- Job: the belly guard of a tracked robot of up to 380 kg. It keeps kerbs and stones off a linear actuator and its cable, driving forwards or backwards.
- Datum: floor z = 0, rear axle y = 0, centre line x = 0.
- It joins two upright steel side plates, whose inner faces are at x = ±87. They hang from two cross bars with undersides at z = 119, at y = 325 to 385 and y = 970 to 1,030.
- The actuator's lowest point is z = 95. Over its whole travel it lies between y = 355 and 964. Its cable runs out to x = 66, above z = 100.
- Nothing below z = 80.
- Mud and water get in from above and must get out.
- The robot may ground on it and slide off.
- 30 a year.

The guard must be tough, weldable to steel sides and smooth in both directions, so it is one strip of 3 mm S355, laser-cut and folded.

- The flat runs from about y = 347 to 973, past both ends of the actuator's travel. Its underside is at z = 88 and its top at 91, which leaves 4 mm under the actuator.
- Each end ramps up 25 mm over 55 mm, about 24 degrees, so a kerb up to 110 mm high lifts the robot instead of stopping it. The lips end about 3 mm below the level of the cross bars' undersides.
- The width of 174 mm fills the space between the side plates, which carry the grounding load up to the bars.
- The bends have a 6 mm inner radius, twice the thickness.
- Six 20 mm holes, in pairs along the flat, let water and grit out.
- Four 5.5 mm holes screw the plate down while its lips are dressed.

The model, in build123d:

```python
"""Skid plate."""

from build123d import *

WHEEL_Z = 91
RAIL = 40
STRIP_T = 8
STRIP_TOP = WHEEL_Z + RAIL / 2 + STRIP_T
SKID_W = 180
SKID_T = 3
SKID_BEND_R = 6
SKID_Z = 88
SKID_Y = (345, 975)
SKID_RAMP = 55
CLEARANCE = {3: 3.4, 4: 4.5, 5: 5.5, 6: 6.6, 8: 9, 10: 11, 12: 13}
X, Y, Z = Vector(1, 0, 0), Vector(0, 1, 0), Vector(0, 0, 1)
ON_BASE = (Align.CENTER, Align.CENTER, Align.MIN)
CUT = Mode.SUBTRACT


def at(origin, z=Z, x=None):
    """The place whose origin, z axis and x axis are these."""
    z = Vector(z).normalized()
    return Location(Plane(Vector(origin), x_dir=x if x is not None else (Y if abs(z.X) > 0.99 else X - z * z.X), z_dir=z))


def outline(*corners):
    """A sketch through corners (x, y) or (x, y, radius)."""
    with BuildSketch(mode=Mode.PRIVATE) as shape:
        Polygon(*[corner[:2] for corner in corners], align=None)
        for x, y, *radius in corners:
            if radius:
                fillet(shape.vertices().sort_by_distance((x, y, 0))[0], radius[0])
    return shape.sketch


def level(points, z):
    return [(x, y, z) for x, y in points]


def drill(d, depth, mouths, face=Z):
    """Holes into the face that looks this way."""
    with Locations(*[at(mouth, -Vector(face)) for mouth in mouths]):
        Cylinder(d / 2, depth, align=ON_BASE, mode=CUT)


def folded(corners, thickness, radius):
    """The edge of a bent sheet: one face runs through the corners, and the metal lies to its left."""
    points = [Vector(*corner) for corner in corners]
    ways = [(b - a).normalized() for a, b in zip(points, points[1:])]
    near, far = [], []
    for point, before, after in zip(points, ways[:1] + ways, ways + ways[-1:]):
        other = point + Z.cross(before + after) * (thickness / (1 + before.dot(after)))
        turn = before.cross(after).Z
        radii = [[], []] if abs(turn) < 1e-6 else [[radius + thickness], [radius]][:: 1 if turn > 0 else -1]
        near.append((point.X, point.Y, *radii[0]))
        far.append((other.X, other.Y, *radii[1]))
    return outline(*near, *far[::-1])


SKID_LIP = STRIP_TOP - 2 * SKID_T
SKID = [(SKID_Y[0] - SKID_RAMP, SKID_LIP), (SKID_Y[0], SKID_Z), (SKID_Y[1], SKID_Z), (SKID_Y[1] + SKID_RAMP, SKID_LIP)]
SKID_DRAIN_D, SKID_DRAINS = 20, [(x, y) for x in (-60, 60) for y in (SKID_Y[0] + 35, sum(SKID_Y) / 2, SKID_Y[1] - 35)]
SKID_TOOLING_HOLES = [(x, y) for x in (-30, 30) for y in (SKID_Y[0] + 20, SKID_Y[1] - 20)]  # it is screwed down by these while its lips are dressed

with BuildPart() as skid:
    extrude(Plane.YZ * folded(SKID, SKID_T, SKID_BEND_R), SKID_W / 2 - SKID_T, both=True)
    drill(SKID_DRAIN_D, SKID_T, level(SKID_DRAINS, SKID_Z + SKID_T))
    drill(CLEARANCE[5], SKID_T, level(SKID_TOOLING_HOLES, SKID_Z + SKID_T))

result = skid.part
```
